This shelf holds four wafer carriers in a cleanroom rack, 50 kg in all, while clean air falls past them. Datum is the middle of its top, y to the rear. It is welded between 38 mm square posts, 2,020 mm apart and 560 mm deep over their outsides. Two ribs stiffen it below, along y 80 and -120.

Places are centred at x ±250 and ±750. Each has three support pins with 7.9 mm spigots at (±115, 80) and (0, -120), a radio reader needing a 90 × 26 mm opening at y -160, two 5.4 mm standoffs at (±44, -183) and a 4 mm light pipe at y -203. A cover below, 40 mm under the top, takes M4 nuts at y -265, x 0, ±500 and ±945. Cable grommets with 25 mm flanges stand on the front posts, 20 mm below the top. Yearly need: 180.

1.5 mm 304 sheet keeps the shelf light; its folds and the ribs give the stiffness. All four edges turn down 40 mm, and the long ones return 25 mm, which also gives the cover's nuts a flat to sit in. The folded corners meet the posts for welding. The end flanges are notched 32 mm wide at the front, round the 25 mm grommets.

The blank is turret punched in one clamping, so the pin holes keep their places relative to each other, and then folded. Pin holes are 8 mm, 0.1 mm over the spigots.

Air holes use the same 8 mm diameter at 20 mm pitch: three rows along the rear, and two columns beside every place. That makes 510 holes, 2.3% of the area, so much of the air still passes round the shelf. Outline and air holes are broken 0.3 mm for gloves and wipes.

The part in CadQuery (millimetres):

```python
"""Long deck."""

import cadquery as cq

SPAN = {"Long": 2020, "Short": 1110}  # between the posts
SLOTS = {"Long": 4, "Short": 2}
PITCH = {"Long": 500, "Short": 520}
DEPTH = 560
TUBE = 38
POST_Y = (DEPTH - TUBE) / 2
SHEET, BEND_R = 1.5, 3
EDGE_BREAK = 0.3  # on the cut edges that gloves, wipes and cables meet
CORNER = SHEET + BEND_R
EDGE = 40
LIP, LIP_BACK, LIP_STUB, RELIEF = 25, 50, CORNER + 1, 2  # the return lips are cut back at the ends
VENT_D, VENT_PITCH, VENT_Y, VENT_ROWS, REAR_ROWS = 8, 20, 260, 24, 3
GROMMET_ROOM = 32
RIB_WEB = 20
CLINCH_HOLE = 5.4  # for M4 clinch nuts and M3 standoffs
PIN_X, DOOR_PIN_Y, REAR_PIN_Y = 115, 80, -120
PINS = [(-PIN_X, DOOR_PIN_Y), (PIN_X, DOOR_PIN_Y), (0, REAR_PIN_Y)]
COVER_Y = (15 - DEPTH / 2, REAR_PIN_Y + RIB_WEB + 16)  # rows of cover screws
READER_Y = -180
ANTENNA_Y = 20
WINDOW = (90, 26)
LAMP_Y = -23
PIPE_D = 4
READER_HOLES = [(-44, -3), (44, -3)]


def row(count, pitch):
    return [(k - (count - 1) / 2) * pitch for k in range(count)]


def slots(size):
    return row(SLOTS[size], PITCH[size])


def borders(size):
    return row(SLOTS[size] - 1, PITCH[size])


def stations(size):
    """Where the cover screws stand along a deck."""
    return sorted(borders(size) + row(2, SPAN[size] - 2 * LIP_BACK - 30))


def columns(size):
    return row(SPAN[size] // VENT_PITCH - 1, VENT_PITCH)


def full_columns(size):
    return sorted(columns(size)[:2] + columns(size)[-2:] + [b + x for b in borders(size) for x in row(2, VENT_PITCH)])


def vents(size):
    """A band of air holes along the rear, and two columns on each side of every slot."""
    return [(x, VENT_Y - k * VENT_PITCH) for x in columns(size) for k in range(VENT_ROWS if x in full_columns(size) else REAR_ROWS)]


def deburred(sheet, thickness=SHEET):
    """Breaks the cut outline on both faces, except in the narrow bend reliefs."""

    def across(edge):
        return abs(edge.Length() - thickness) < 0.001

    return (
        sheet.faces()
        .filter(lambda face: face.Area() > (CORNER + RELIEF) * thickness and any(across(edge) for edge in face.Edges()))
        .edges()
        .filter(lambda edge: not across(edge))
        .chamfer(EDGE_BREAK)  # the brush leaves it rounded
    )


def deck_shell(size):
    span = SPAN[size]
    x = span / 2
    ends = [(-x, 0), (x, 0)]
    middle = cq.Workplane("XY", origin=(0, 0, -EDGE / 2))
    bottom = cq.Workplane("XY", origin=(0, 0, -EDGE))

    # front and rear flanges with their return lips
    hollow = middle.box(span, DEPTH - 2 * SHEET, EDGE - 2 * SHEET).edges("|X").fillet(BEND_R)
    deck = (
        middle.box(span, DEPTH, EDGE)
        .edges("|X")
        .fillet(CORNER)
        .cut(hollow)
        .cut(bottom.box(span, DEPTH - 2 * LIP, 2 * CORNER))
        .cut(cq.Workplane("XY").pushPoints(ends).box(2 * (CORNER + 1), DEPTH - 2 * CORNER, 2 * CORNER))
        .cut(bottom.pushPoints(ends).box(2 * LIP_BACK, DEPTH - 2 * LIP_STUB, 2 * CORNER))
    )

    # end flanges, open around the front posts
    width = DEPTH - 2 * (CORNER + RELIEF)
    inside = (
        bottom.box(span - 2 * SHEET, width, EDGE - SHEET, centered=(True, True, False))
        .edges("|Y and >Z")
        .fillet(BEND_R)
    )
    grommets = (
        cq.Workplane("XY", origin=(0, 0, -LIP_STUB))
        .pushPoints([(-x, -POST_Y), (x, -POST_Y)])
        .rect(2 * CORNER, GROMMET_ROOM)
        .extrude(-EDGE)
    )
    flanges = middle.box(span, width, EDGE).edges("|Y and >Z").fillet(CORNER).cut(inside).cut(grommets)
    return deck.union(flanges)


def turned(*profile):
    return cq.Workplane("XZ").polyline(profile).close().revolve(360, (0, 0), (0, 1))


size = "Long"

r, rim = VENT_D / 2, VENT_D / 2 + EDGE_BREAK
vent = turned((0, 0), (rim, 0), (r, -EDGE_BREAK), (r, EDGE_BREAK - SHEET), (rim, -SHEET), (0, -SHEET)).val()
air_holes = cq.Workplane("XY").pushPoints(vents(size)).eachpoint(lambda loc: vent.moved(loc))
cover_holes = (
    cq.Workplane("XY", origin=(0, 0, SHEET - EDGE))
    .pushPoints([(s, COVER_Y[0]) for s in stations(size)])
    .circle(CLINCH_HOLE / 2)
    .extrude(-CORNER)
)

deck = (
    cq.Workplane("XY", obj=deburred(deck_shell(size)).val())
    .cut(cover_holes)
    .pushPoints([(s + u, v) for s in slots(size) for u, v in PINS])
    .circle(VENT_D / 2)
    .cutBlind(-SHEET)
    .pushPoints([(s, READER_Y + ANTENNA_Y) for s in slots(size)])
    .rect(*WINDOW)
    .cutBlind(-SHEET)
    .pushPoints([(s + u, READER_Y + v) for s in slots(size) for u, v in READER_HOLES])
    .circle(CLINCH_HOLE / 2)
    .cutBlind(-SHEET)
    .pushPoints([(s, READER_Y + LAMP_Y) for s in slots(size)])
    .circle(PIPE_D / 2)
    .cutBlind(-SHEET)
    .cut(air_holes)
)

result = deck
```
